- Covers the nose of a quadcopter, shelters a satellite module and carries an action camera.
- Datum: midpoint between the front pair of screws, on top of the two rails that the hood stands on. Sizes in mm.
- The rails are 5.2 wide, centred 14.8 to each side, with M3 threads at 0 and 29.5 aft. From 5 to 26.5 aft their outer faces are cut back by 0.7.
- A roof plate begins 35 aft. A camera lens looks out 12 ahead of the datum, below the rails, and must see past the hood.
- The satellite module is 15 × 15 × 5.5 and needs open sky, with no metal cover over it. Its lead goes down between the rails.
- The action camera weighs up to 160 g and has two fingers, 3 thick with a 3.2 gap, for an M5 bolt. In flight it presses down with up to 13 N.
- The bolt is often taken out in the field, and its nut must not get lost.
- 1,000 a year; the maker can't print flexible plastics.

One body has to hold a radio module, three prongs and a trapped nut. At this volume I print it in PA12, which lets signals through and needs no mould with side cores.

A 3 mm flange sits on the rails under four M3 screws. The module is glued into a 15.8 mm square pocket, open below for its lead, with at least 2 mm of plastic above it.

The fork stands behind the module, so that the action camera covers as little of it as possible. Two slots of 3.2 mm take the fingers and leave a 3 mm prong between them. The outer prongs swell to 10.2 mm from the centre line, which gives room to seat the bolt head on the left and a square nut on the right. Small ribs in the nut's pocket are crushed as it is pressed in, and hold it when the bolt is out. An 8 mm nut may measure as little as 7.64 mm, so the ribs stand 7.4 mm apart; at 7.7 mm the smallest would drop out.

The front slopes down and ends behind the lens.

CAD program (CadQuery, mm):

```python
"""Nose hood. Hood over the satellite module, with the action camera fork.
The brief's datum is at (0, -96, 35) here; the nose points to -y, the left is +x and up is +z."""

import math
import cadquery as cq

M3_CLEAR = 3.3
CAGE_X = 14.8
HOOD_HOLES = [(CAGE_X, -96), (CAGE_X, -66.5)]
CAGE_SEAT_Z = 35
HOOD_FLANGE_T = 3
HOOD_FLANGE = [(10.7, -103.3, 1), (17.8, -99, 2), (17.8, -92.5, 1), (16.8, -91, 1), (16.8, -71.5, 1), (18, -70, 1), (18, -63.5, 2), (15, -62.2, 1)]
HOOD_SIDE = [(-103, CAGE_SEAT_Z, 0), (-105.3, 39, 0.5), (-104.8, 43.2, 0.5), (-71, 53.5, 7.5), (-62.2, 42, 0.5), (-62.2, CAGE_SEAT_Z, 0)]
HOOD_SECTION = [(10.7, CAGE_SEAT_Z, 0), (10.7, 40, 0), (8.3, 54, 0)]
FORK_AXIS, FORK_SLOT, FORK_PRONG, FORK_FLOOR = (-73.8, 44.9), 3.2, 3, 37.2  # standard action camera fork: 3 mm fingers, 15 mm across
FORK_BOSS = 10.2
FORK_SEAT = 8.3
FORK_MOUTH = -81.7
FORK_CHEEK = [(-88, 38), (-76.5, 56), (-60, 56), (-60, 38)]
NUT_W, NUT_SEAT, NUT_TURN = 8, 1.5 * FORK_PRONG + FORK_SLOT, 12  # DIN 562 M5 square nut
NUT_PLAY, RIB_D, RIB_BITE = 0.15, 1, 0.3  # a crush rib on each wall keeps even a 7.64 mm nut in when the bolt is out
GPS_Y, GPS_W, GPS_H, GPS_Z = -92.5, 15, 5.5, 36.8


def rounded(corners, plane="XY", offset=0):
    """A polygon whose corners (x, y, radius) are filleted."""
    points, arcs = [cq.Vector(*c[:2]) for c in corners], []
    for k, (p, corner) in enumerate(zip(points, corners)):
        back, ahead = (points[k - 1] - p).normalized(), (points[(k + 1) % len(points)] - p).normalized()
        radius, half = corner[2] if len(corner) > 2 else 0, back.getAngle(ahead) / 2
        if radius and half < 1.565:
            leg = radius / math.tan(half)
            arcs.append((p + back * leg, p + (back + ahead).normalized() * (radius / math.sin(half) - radius), p + ahead * leg))
        else:
            arcs.append((p,))
    sketch = cq.Workplane(plane).workplane(offset=offset).moveTo(arcs[0][0].x, arcs[0][0].y)
    for k, arc in enumerate(arcs):
        if k:
            sketch = sketch.lineTo(arc[0].x, arc[0].y)
        if len(arc) == 3:
            sketch = sketch.threePointArc((arc[1].x, arc[1].y), (arc[2].x, arc[2].y))
    return sketch.close()


def both(half):
    """The left half's points, followed by their mirror images."""
    return [*half, *[(-p[0], *p[1:]) for p in reversed(half) if p[0]]]


turn = math.radians(NUT_TURN)
NUT_X_DIR = (0, -math.sin(turn), math.cos(turn))

deck = CAGE_SEAT_Z + HOOD_FLANGE_T
part = (
    rounded(both(HOOD_SECTION), "XZ").extrude(110)
    .union(rounded(FORK_CHEEK, "YZ").extrude(FORK_BOSS, both=True))
    .intersect(rounded(HOOD_SIDE, "YZ").extrude(12, both=True))
    .intersect(rounded(both([(8, -106), (12, -101.5), (12, -60)])).extrude(60))
    .union(rounded(both(HOOD_FLANGE), "XY", CAGE_SEAT_Z).extrude(HOOD_FLANGE_T))
)
for side in (1, -1):
    bevel = [(side * 15.3, deck), (side * 17.3, deck), (side * 17.3, deck - 2)]
    part = part.cut(rounded(bevel, "XZ", 72).extrude(18.5))
    slot = [(-60, FORK_FLOOR), (-60, 56), (FORK_MOUTH, 56), (FORK_MOUTH, 42), (-80, FORK_FLOOR)]
    part = part.cut(rounded(slot, "YZ", side * (FORK_PRONG + FORK_SLOT) / 2).extrude(FORK_SLOT / 2, both=True))

part = part.cut(cq.Workplane("XY").pushPoints(both(HOOD_HOLES)).circle(M3_CLEAR / 2).extrude(60))

bolt = cq.Workplane("YZ").center(*FORK_AXIS).circle(2.65).extrude(20, both=True)
bolt_head = cq.Workplane("YZ").workplane(offset=FORK_SEAT).center(*FORK_AXIS).circle(5).extrude(10)
part = part.cut(bolt).cut(bolt_head)

nut_plane = cq.Plane(origin=(-NUT_SEAT, *FORK_AXIS), xDir=NUT_X_DIR, normal=(-1, 0, 0))
ribs = cq.Workplane(nut_plane).polarArray((NUT_W + RIB_D) / 2 - RIB_BITE, 0, 360, 4).circle(RIB_D / 2).extrude(4)
nut = cq.Workplane(nut_plane).rect(NUT_W + 2 * NUT_PLAY, NUT_W + 2 * NUT_PLAY).extrude(4).cut(ribs)
part = part.cut(nut)

lead_in = (
    cq.Workplane(cq.Plane(origin=(-FORK_BOSS, *FORK_AXIS), xDir=NUT_X_DIR, normal=(1, 0, 0)))
    .rect(NUT_W + 2 * NUT_PLAY, NUT_W + 2 * NUT_PLAY)
    .extrude(0.7, taper=30)
)
part = part.cut(lead_in)  # the ribs' lead-in

gps = (
    cq.Workplane("XY", origin=(0, GPS_Y, CAGE_SEAT_Z))
    .rect(GPS_W + 0.8, GPS_W + 0.8)
    .extrude(GPS_Z + GPS_H - CAGE_SEAT_Z)
)
result = part.cut(gps)
```
